- Forms the inner end of a drone's arm, where clamps grip it. x runs outwards from the aircraft's centre.
- Clamps: bore 35 mm, each 10 mm thick, centred at x = 84 and x = 138.
- Arm tube: 30 mm outside, its inner end at x = 128.
- Lift of 150 N acts at x = 850: 107 N m at the outer clamp.
- The arm slides in from outside and must stop at the right depth. An M4 screw from above at x = 84 sets its rotation.
- A rubber cable seal, 8 mm thick and made for a 31 mm bore, sits inboard of the tube and must not be pulled outwards.
- Two 4.2 mm power leads, a 2.6 mm signal lead and up to two 2 mm antenna leads pass through.
- Rain and salt air; 300 a year.

Apart from two cross holes, this piece is round about one axis, so I turn it from 6061-T6 tube, bored from both ends, and anodise it. It runs from x = 78 to 200, which covers both clamps and leaves 72 mm of bonded length on the arm tube. The seat is 30.15 mm, for a thin, even layer of glue. An M3 screw at x = 156 pins the joint.

At the outer clamp the sleeve alone, 35 mm outside and 30.15 mm inside, would see 106,800 / 1,891 = 56 MPa. 6061-T6 yields near 275 MPa, and the tube inside helps.

A shoulder of 37 mm starts at x = 143.1, just outside the outer clamp, and sets the depth. Inside, a 3 mm neck with a 28 mm bore separates the tube's end from the seal. It stops both, and the leads still pass. The seal sits in a 31 mm bore. A 4 mm hole at x = 84 takes the locating screw, so the arm goes back at the same angle after a repair.

The part in CadQuery (millimetres):

```python
"""Root sleeve. Bonded over the root tube; it takes the clamps' squeeze. With its locating screw out and four nuts slack, the arm pulls out alone."""

import cadquery as cq

GLUE_GAP = 0.15
LEAD_IN = 0.5
CLAMP_RADII = (84, 138)
CLAMP_W = 10
TUBE_D = 30
SOCKET_D = 35
ROOT_FROM, ROOT_TO, ROOT_DEPTH, ROOT_BORE = 78, 200, 72, 31
LAND_D, LAND_L, LAND_X = 37, 4, CLAMP_RADII[1] + CLAMP_W / 2 + 0.1  # an arm slides in until this shoulder meets its outer clamp
ROOT_NECK = 3
ROOT_SCREW = 156
LOCATOR = 4

SEAT_R = (TUBE_D + GLUE_GAP) / 2

r, c, shoulder, neck, land = SOCKET_D / 2, LEAD_IN, ROOT_TO - ROOT_DEPTH, 14, LAND_D / 2
section = [(ROOT_FROM, ROOT_BORE / 2 + c), (ROOT_FROM, r - c), (ROOT_FROM + c, r),
           (LAND_X, r), (LAND_X, land), (LAND_X + LAND_L, land), (LAND_X + LAND_L, r), (ROOT_TO - c, r), (ROOT_TO, r - c),
           (ROOT_TO, SEAT_R + c), (ROOT_TO - c, SEAT_R), (shoulder, SEAT_R), (shoulder, neck), (shoulder - ROOT_NECK, neck),
           (shoulder - ROOT_NECK, ROOT_BORE / 2), (ROOT_FROM + c, ROOT_BORE / 2)]

sleeve = cq.Workplane("XY").polyline(section).close().revolve(360, (0, 0, 0), (1, 0, 0))
locator_hole = cq.Workplane("XY").center(CLAMP_RADII[0], 0).circle(LOCATOR / 2).extrude(land)
screw_hole = cq.Workplane("XZ").center(ROOT_SCREW, 0).circle(3 / 2).extrude(-land)

result = sleeve.cut(locator_hole).cut(screw_hole)
```
